A brace's spindle takes drive from two ratchet pawls and turns the bit through two jaws. 4,000 a year.

Datum: the housing's rear face, on the axis, z forward.
- Bores: 12 mm (z 4.5 to 8) and 19 mm (z 8 to 32); entry from the front. A 3 mm thrust washer, 19.2 mm bore, lies on the front face.
- Pawls: 9 mm wide, centred at z 13, 90 degrees apart. Noses are 80 degree wedges with 1.3 mm tips, reaching 7.6 mm from the axis. Either flank may drive. Steps of 40 degrees at most.
- Rear: an M6 screw, 11 mm long, clamps a ring at z 4.3.
- Chuck shell: M24 x 1.5, from z 52. With the jaws shut, its inside narrows from 30 mm at z 97.8 to 16 mm at z 117, at 20 degrees to the axis; the spindle's end must clear this cone.
- Jaws: 6.2 mm wide, round heels near z 86, moving 6.2 mm outward. Pushed back, the heels should slide inward. A 0.8 mm wire spring crosses the axis at z 79.3.
- Bits: round to 12.7 mm; square tangs with 4.8 to 6.4 mm tips, to be centred.
- 18 N m, 400 N thrust.

Teeth, journals, thread and jaw slot must share one axis, so they are cut on one bar of 42CrMo4. It is bought at 30 HRC. Only the teeth are hardened further, and the journals are ground.

Pawls 90 degrees apart call for a multiple of four teeth. Eight would step 45 degrees, so there are twelve. They are symmetrical 80 degree notches in an 18.8 mm wheel, which passes the 19 mm bore.

The 23 mm shank's shoulder at z 35 takes the thrust on about 126 mm², or 3 MPa. A 21.7 mm relief ends the thread.

The 6.5 mm jaw slot is sawn with a 40 mm radius. Its hollow floor makes the heels slide inward as the jaws are pushed back. 18 N m puts about 1.1 kN on each slot wall, some 8 mm from the axis. A 1 mm slit below takes the wire. The 14.5 mm bore admits round shanks, and a 60 degree socket at its bottom centres a tang's tip.

The part in FreeCAD (millimetres):

```python
"""Spindle."""

import FreeCAD as App
import Part
from FreeCAD import Vector
from math import cos, radians, sin, tan

PLAY, END_PLAY, EDGE = 0.05, 0.2, 0.4
BARREL_L = 32
SEAT_L, REAR_BORE, FRONT_BORE, FRONT_BORE_Z = 4.5, 12, 19, 8
TEETH, WHEEL_D, TEETH_END = 12, 18.8, 18
NOTCH_APEX, NOTCH_ANGLE, NOTCH_R = 6.65, 80, 1.3
MESH = 45
WASHER_T = 3
SHANK_D = 23
SCREW_D = 6
SCREW_TAP_L = 12
SCREW_DRILL_L = 15
THREAD_D = 24
THREAD_Z = 52
SPINDLE_END = 109
RELIEF_D, RELIEF_L, RELIEF_R, PRONG_TAPER_L = 21.7, 4, 0.5, 4.5
JAW_SLOT_W, JAW_SLOT_R, FLOOR_Z, FLOOR_R = 6.5, 0.5, 86.2, 40  # the hollow floor slides the jaws' heels inward
SLIT_W, SLIT_DEPTH, SLIT_R = 1, 9.5, 50  # for the jaw spring
BIT_BORE, BIT_POINT_Z = 14.5, 84.7
TANG_SOCKET_X, TANG_SOCKET_Z, TANG_SOCKET_D, TANG_SOCKET_ANGLE = 0.45, 78.8, 10, 60  # centres the tip of a tang, 4.8 to 6.4 square
SPINDLE_Z, WHEEL_Z, SHANK_Z = SEAT_L - END_PLAY, FRONT_BORE_Z + END_PLAY, BARREL_L + WASHER_T
CONE = 20
Z_AXIS = Vector(0, 0, 1)


def step(start, length, angle):
    return start + Vector(length * cos(radians(angle)), length * sin(radians(angle)), 0)


def notch():
    apex, half = Vector(NOTCH_APEX, 0, 0), NOTCH_ANGLE / 2
    tangent = NOTCH_R / tan(radians(half))
    root = Vector(NOTCH_APEX + NOTCH_R / sin(radians(half)) - NOTCH_R, 0, 0)
    points = [step(apex, tangent, -half), step(apex, 5, -half), step(apex, 5, half), step(apex, tangent, half)]
    sides = Part.makePolygon(points)
    arc = Part.Arc(points[-1], root, points[0]).toShape()
    return Part.Face(Part.Wire(sides.Edges + [arc])).extrude(Vector(0, 0, TEETH_END))


def spindle_blank(stock=0):
    """As turned; the journals are ground from their stock."""
    rear, front, thread, relief = (REAR_BORE - PLAY) / 2 + stock, (FRONT_BORE - PLAY) / 2 + stock, THREAD_D / 2, RELIEF_D / 2
    lead = thread - relief
    relief_z = THREAD_Z - RELIEF_L
    lower = [
        (0, SPINDLE_Z), (rear - stock - EDGE, SPINDLE_Z), (rear, SPINDLE_Z + EDGE + stock), (rear, WHEEL_Z),
        (WHEEL_D / 2, WHEEL_Z), (WHEEL_D / 2, TEETH_END), (front, TEETH_END + 1), (front, SHANK_Z),
        (SHANK_D / 2, SHANK_Z), (SHANK_D / 2, relief_z), (relief + RELIEF_R, relief_z),
    ]
    upper = [
        (relief, relief_z + RELIEF_R), (relief, THREAD_Z), (thread, THREAD_Z + lead),
        (thread, SPINDLE_END - PRONG_TAPER_L),
        (thread - PRONG_TAPER_L * tan(radians(CONE)), SPINDLE_END),
        (BIT_BORE / 2, SPINDLE_END),
        (BIT_BORE / 2, BIT_POINT_Z + BIT_BORE / 2 * tan(radians(20))),
        (0, BIT_POINT_Z), (0, SPINDLE_Z),
    ]
    lower = [Vector(0, r, z) for r, z in lower]
    upper = [Vector(0, r, z) for r, z in upper]
    inset = RELIEF_R * (1 - sin(radians(45)))
    arc = Part.Arc(lower[-1], Vector(0, relief + inset, relief_z + inset), upper[0]).toShape()
    profile = Part.Wire(Part.makePolygon(lower).Edges + [arc] + Part.makePolygon(upper).Edges)
    return Part.Face(profile).revolve(Vector(0, 0, 0), Z_AXIS, 360)


def saw_cut(width, floor, radius, corner=0):
    """What a circular saw takes out of the spindle's end."""
    cut = Part.makeCylinder(radius, width, Vector(-width / 2, 0, floor + radius), Vector(1, 0, 0))
    if corner:
        cut = cut.makeFillet(corner, [e for e in cut.Edges if isinstance(e.Curve, Part.Circle)])
    return cut


spindle = spindle_blank()
for i in range(TEETH):
    spindle = spindle.cut(notch().rotated(Vector(0, 0, 0), Z_AXIS, MESH + i * 360 / TEETH))

screw_end = Vector(0, 0, SPINDLE_Z)
spindle = spindle.cut(Part.makeCylinder(SCREW_D / 2, SCREW_TAP_L, screw_end))
spindle = spindle.cut(Part.makeCylinder((SCREW_D - 1) / 2, SCREW_DRILL_L, screw_end))

spindle = spindle.cut(saw_cut(JAW_SLOT_W, FLOOR_Z, FLOOR_R, JAW_SLOT_R))
spindle = spindle.cut(saw_cut(SLIT_W, FLOOR_Z - SLIT_DEPTH, SLIT_R))

for side in (1, -1):  # a little oval, since two of a tang's corners sink into the slit
    tip = Vector(side * TANG_SOCKET_X, 0, TANG_SOCKET_Z)
    socket = Part.makeCone(
        0, TANG_SOCKET_D / 2, TANG_SOCKET_D / 2 / tan(radians(TANG_SOCKET_ANGLE / 2)), tip, Z_AXIS,
    )
    spindle = spindle.cut(socket.rotated(tip, Z_AXIS, 90))  # the cone's seam falls in the slit

result = spindle.removeSplitter()
Part.show(result)
```
